We need 300 a year of the rear wall for a lathe's coolant tank, which must close a trough of 1.9 mm steel sheet, 880 mm wide and 145 mm high outside with 3.8 mm corner radii, hold coolant 113 mm deep, and let two chip trays slide out over its top. From the lower left corner, seen from inside the tank, steel sockets of 30 mm diameter with G3/8 threads for drain and sight glass sit on its outer face at 60 mm across and 23 and 115 mm up; two supports, 40 mm wide and 8 mm thick, join the lower edge at 140 and 810 mm; the trays' runners end against its inner face, level with the top and up to 36 mm either side of the middle; and a pump well's rear wall butts flush against the right edge. Each support pushes up with about 700 N, 18 mm behind the wall, and each full tray weighs 39 kg.

This wall has to seal the trough without standing in the trays' way. It is therefore a flat plate of 880 x 145 mm with the trough's 3.8 mm corner radii, and its top edge is level with the runners. A fold along the top would gain little: the plate stands on edge and carries the trays as a deep beam. With both full trays, 770 N, midway between the supports, the stress is 770 x 670 / 4 / (1.9 x 145² / 6), about 20 MPa.

The supports push at the lower edge, where the trough's floor backs the sheet. Their twist, 700 N x 18 mm = 12.6 N m each, is too much for this thin wall: on a strip as wide as the support it makes 12600 / (40 x 1.9² / 6), about 520 MPa, and still 260 MPa if the floor takes half, while DC01 can yield at 140 MPa. The supports' designer is therefore asked to set each one 8 mm lower, so that it passes under the wall's straight lower edge, and to make it 138 mm long instead of 36. It runs on 100 mm under the trough's floor, welded to it along both sides, and its foot stays 18 mm behind the wall. The seam between wall and floor is ground flush where the supports cross it.

The wall then only bears down on each support, with 700 + 130 = 830 N in its own plane. The floor takes the twist as a pull of about 130 N at the support's far end. Over the 430 mm that the floor stands free behind the lathe's base, this bends it with 3 x 130 / (2π x 1.9²) x (1.3 x ln(2 x 430 / (π x 20)) + 1), about 76 MPa. The coolant adds some 35 MPa, which still leaves it under 140. That joint is still to be tested. The model below shows only the wall, without the supports.

Both port holes are 18 mm wide. That clears the 16.7 mm bore of the sockets and leaves a 6 mm ring of plate behind each one, so the weld round the socket makes the joint tight.

The plate is laser cut from 1.9 mm DC01, the same thickness as the trough, so both edges take the continuous weld alike. At 300 a year a press tool would not pay. It is powder coated with the welded tank.

CAD program (OpenSCAD, mm):

```openscad
// Tank rear end. Seen from inside the tank, its lower left corner is at x = 990, z = 65; the inner face is at y = 0.

$fn = 96;

T = 1.9;
BASE_Z = [40, 420];
BASE_WALL = 25;
BASE_FLOOR = BASE_Z[0] + BASE_WALL;
TANK_X = [990, 1870];
TANK_Z = [BASE_FLOOR, 210];  // the supports pass under the lower edge
TANK_PORTS = [[1050, 88], [1050, 180]];

// A rectangle between limits.
module plan(u, v, radius) {
    offset(r = radius)
        offset(delta = -radius)
            translate([u[0], v[0]])
                square([u[1] - u[0], v[1] - v[0]]);
}

module tank_end() {
    translate([0, T, 0])
        rotate([90, 0, 0])
            linear_extrude(height = T)
                difference() {
                    plan(TANK_X, TANK_Z, 2 * T);
                    for (p = TANK_PORTS)
                        translate(p) circle(d = 18);
                }
}

tank_end();
```
